- Crosspiece on two posts; it guides and lifts the lid of a vacuum chamber.
- Datum: middle of its top face; x across, y to the back.
- Posts at x ±127, 16 × 80 in section, with M8 threads in their tops at y ±25.
- Two 25 mm lid shafts at x ±80 run in ball bushings: body 40, flange 62 resting on top, four M5 screws on a 51 circle at 45°.
- A lifting cylinder hangs below the middle: 52 square, 186 long, M6 threads on a 40 square, rod 16. It lifts with 630 N.
- A crosshead comes down to 18 above the top face. The deck is 211 below it, and the lid's back 65 in front of the datum.
- The shafts must run parallel without binding.
- 40 a year.

Parallel shafts decide how this is made: both 40 mm seats are bored in one set-up, 160 apart, in a single milled plate of 6061. A welded bridge would need the same boring afterwards.

The plate is 276 × 80, as wide as the posts, and 16 thick. Cylinder and plate together take 202 of the 211 above the deck.

The cylinder pushes its rod up and so pulls the bridge down with 630 N in the middle of a 254 span. The bending moment is 630 × 254 / 4 = 40 N m. The middle section is weakened by the rod's 22 hole: 40,000 / (58 × 16² / 6) = 16 MPa. Beside the bushings only 40 mm of width is left, but the moment there is 15 N m, which gives 9 MPa.

The bushings' flanges and screw heads stand 13 high, under the crosshead's 18. The cylinder's screws are sunk.

CAD program (FreeCAD, mm):

```python
"""Lift bridge."""

import math

import FreeCAD as App
import Part
from FreeCAD import Vector

CENTRE = [(0, 0)]


def both(half, middle=0):
    return (middle - half, middle + half)


def grid(us, vs):
    return [(u, v) for u in us for v in vs]


def row(first, pitch, count):
    return [first + pitch * i for i in range(count)]


def circle(d, count, start=0, at=(0, 0)):
    return [(at[0] + d / 2 * math.cos(math.radians(a)), at[1] + d / 2 * math.sin(math.radians(a))) for a in row(start, 360 / count, count)]


def around(centres, pattern):
    return [(u + du, v + dv) for u, v in centres for du, dv in pattern]


CLEARANCE = {3: 3.4, 4: 4.5, 5: 5.5, 6: 6.6, 8: 9, 10: 11}
CAP_HEAD = {3: 5.5, 4: 7, 5: 8.5, 6: 10, 8: 13, 10: 16}
SUNK = {m: m + 0.5 for m in CAP_HEAD}
LID_SHAFT_X = 80
BRIDGE_T = 16
BRIDGE_W = 80
LIFT_POST_X = 127
LIFT_POST_SCREW_YS = both(25)
BUSHING_D = 40
BUSHING_HOLES = circle(51, 4, 45)
LID_CYLINDER_HOLES = grid(both(20), both(20))


def drill(shape, points, d, depth):
    """Cuts round holes down from the top face, z = 0."""
    return shape.cut([Part.makeCylinder(d / 2, depth, Vector(x, y, -depth)) for x, y in points])


def counterbore(shape, points, m, through):
    shape = drill(shape, points, CLEARANCE[m], through)
    return drill(shape, points, CAP_HEAD[m] + 1, SUNK[m])


shafts = grid(both(LID_SHAFT_X), [0])
length = 2 * (LIFT_POST_X + 11)
part = Part.makeBox(length, BRIDGE_W, BRIDGE_T, Vector(-length / 2, -BRIDGE_W / 2, -BRIDGE_T))
part = part.makeFillet(3, [e for e in part.Edges if e.BoundBox.ZLength > BRIDGE_T / 2])
part = drill(part, shafts, BUSHING_D, BRIDGE_T)
part = drill(part, around(shafts, BUSHING_HOLES), 5, BRIDGE_T)
part = drill(part, CENTRE, 22, BRIDGE_T)
part = counterbore(part, LID_CYLINDER_HOLES, 6, BRIDGE_T)
part = drill(part, grid(both(LIFT_POST_X), LIFT_POST_SCREW_YS), CLEARANCE[8], BRIDGE_T)

result = part
Part.show(result)
```
